The last gear of a crawler's drive turns the output shaft with 175 N m, and 350 N m at peak, at 54 rpm in grease. It meshes with a 50-tooth gear of module 2.5, 20 degrees and 22 mm width, 125 mm away, at a ratio of 1:1. The shaft offers a hexagon 32 mm across flats for 24 mm from its end, then a 38 mm round seat for 10.5 mm, up to the inner ring of a 40 mm bearing whose shoulder is 52.8 mm across. An end washer on the shaft clamps the gear against that ring. The yearly number is 20.

The ratio and centre distance fix 50 teeth of module 2.5, and the width matches the mating gear at 22 mm. At peak the teeth carry 350 / 0.0625 = 5.6 kN. By the Lewis formula that is about 5,600 / (22 × 2.5 × 0.41) = 250 MPa at the root, so I use case-hardened 16MnCr5, hobbed, hardened and ground.

The bore splits two jobs. The round seat centres the gear, and the broached hexagon drives it, so no key or keyway is needed.

A boss 52 mm across extends the gear to 35 mm in length and bears on the bearing's inner ring without touching its seal. The round seat has a 0.5 mm lead-in to start it on the shaft.

The model, in build123d:

```python
"""Drive gear. Centred by its round seat, and driving through the hexagon.
z runs along the shaft toward the bearing: the end washer bears on the gear at z = -147, the bearing's inner ring at z = -112."""

import math
from build123d import *

LEAD = 0.5  # lead-in of bores, spigots and shaft ends
POD_IN = -110
MODULE = 2.5
GEAR_TEETH = 50
GEAR_W = 22
BACKLASH = 0.15
CASE_T = 40
CASE_U = POD_IN - CASE_T
GEAR_U = CASE_U + 3
BEARING_U = (-112, -38)
GEAR_SEAT_D = 38
GEAR_HEXAGON, GEAR_HEXAGON_END = 32, GEAR_U + 24  # 90 MPa on its flats at peak torque


def polar(radius, angle, centre=(0, 0)):
    return centre[0] + radius * math.cos(math.radians(angle)), centre[1] + radius * math.sin(math.radians(angle))


def hexagon(across_flats, z=0):
    with BuildSketch(Plane.XY.offset(z)) as sketch:
        RegularPolygon(across_flats / 2, 6, major_radius=False)
    return sketch.sketch


def half_section(outside, inside=None, lead=LEAD, tapers=None):
    """The section of a turned piece. Each side reads z, diameter, z, diameter, ..., z; outer corners are chamfered.
    tapers gives the corners at some z a lead-in of their own: (on the radius, along the axis)."""
    def steps(row):
        return [(row[k] / 2, row[k + j]) for k in range(1, len(row), 2) for j in (-1, 1)]

    corners = [Vector(p) for p in steps(outside) + steps(inside or (outside[0], 0, outside[-1]))[::-1]]
    points = []
    for before, here, after in zip(corners[-1:] + corners, corners, corners[1:] + corners[:1]):
        come, go = (here - before).normalized(), (after - here).normalized()
        taper = (tapers or {}).get(here.Y, (lead, lead))
        back, on = taper if come.X else taper[::-1]
        points += [here - come * back, here + go * on] if lead and here.X and come.cross(go).Z > 0 else [here]
    with BuildSketch(Plane.XZ) as sketch:
        Polygon(*points, align=None)
    return sketch.sketch


class BlindHole(BasePartObject):
    """A flat-bottomed hole, down from its location."""

    def __init__(self, d, depth):
        super().__init__(Solid.make_cylinder(d / 2, depth, Plane.XY.offset(-depth)), mode=Mode.SUBTRACT)


def gear_outline(teeth):
    """Involute teeth of 20 degrees, the first on +x."""
    pitch_r, pressure = MODULE * teeth / 2, math.radians(20)
    base_r, root_r, tip_r = pitch_r * math.cos(pressure), pitch_r - 1.25 * MODULE, pitch_r + MODULE

    def half_angle(r):
        roll = math.acos(min(base_r / r, 1))
        return math.degrees((math.pi * MODULE / 2 - BACKLASH) / (2 * pitch_r) + math.tan(pressure) - pressure - math.tan(roll) + roll)

    start_r = max(base_r, root_r)
    radii, edges = (start_r, (start_r + tip_r) / 2, tip_r), []
    for k in range(teeth):
        middle, step = 360 * k / teeth, 360 / teeth
        rising, falling = ([polar(r, middle + way * half_angle(r)) for r in radii] for way in (-1, 1))
        root = [polar(root_r, middle + angle) for angle in (-half_angle(root_r), half_angle(root_r), step - half_angle(root_r))]
        edges += [Edge.make_three_point_arc(*rising), Edge.make_line(rising[-1], falling[-1]), Edge.make_three_point_arc(*falling), Edge.make_line(*root[1:])]
        if start_r > root_r:
            edges += [Edge.make_line(root[0], rising[0]), Edge.make_line(root[1], falling[0])]
    return Pos(0, 0, GEAR_U) * Face(Wire(edges))


def bore_ends(edges, d):
    """The two outermost edges of a bore."""
    circles = edges.filter_by(GeomType.CIRCLE).filter_by(lambda edge: edge.is_closed and math.isclose(edge.radius, d / 2)).sort_by(Axis.Z)
    return [circles[0], circles[-1]]


with BuildPart() as gear:
    extrude(gear_outline(GEAR_TEETH), GEAR_W, dir=(0, 0, 1))
    revolve(half_section((GEAR_U + 1, 52, BEARING_U[0])), Axis.Z)
    with Locations((0, 0, BEARING_U[0])):
        BlindHole(GEAR_SEAT_D, BEARING_U[0] - GEAR_HEXAGON_END)
    chamfer(bore_ends(gear.edges(), GEAR_SEAT_D)[1], LEAD)
    extrude(hexagon(GEAR_HEXAGON, GEAR_U), GEAR_HEXAGON_END - GEAR_U, mode=Mode.SUBTRACT)

result = gear.part
```
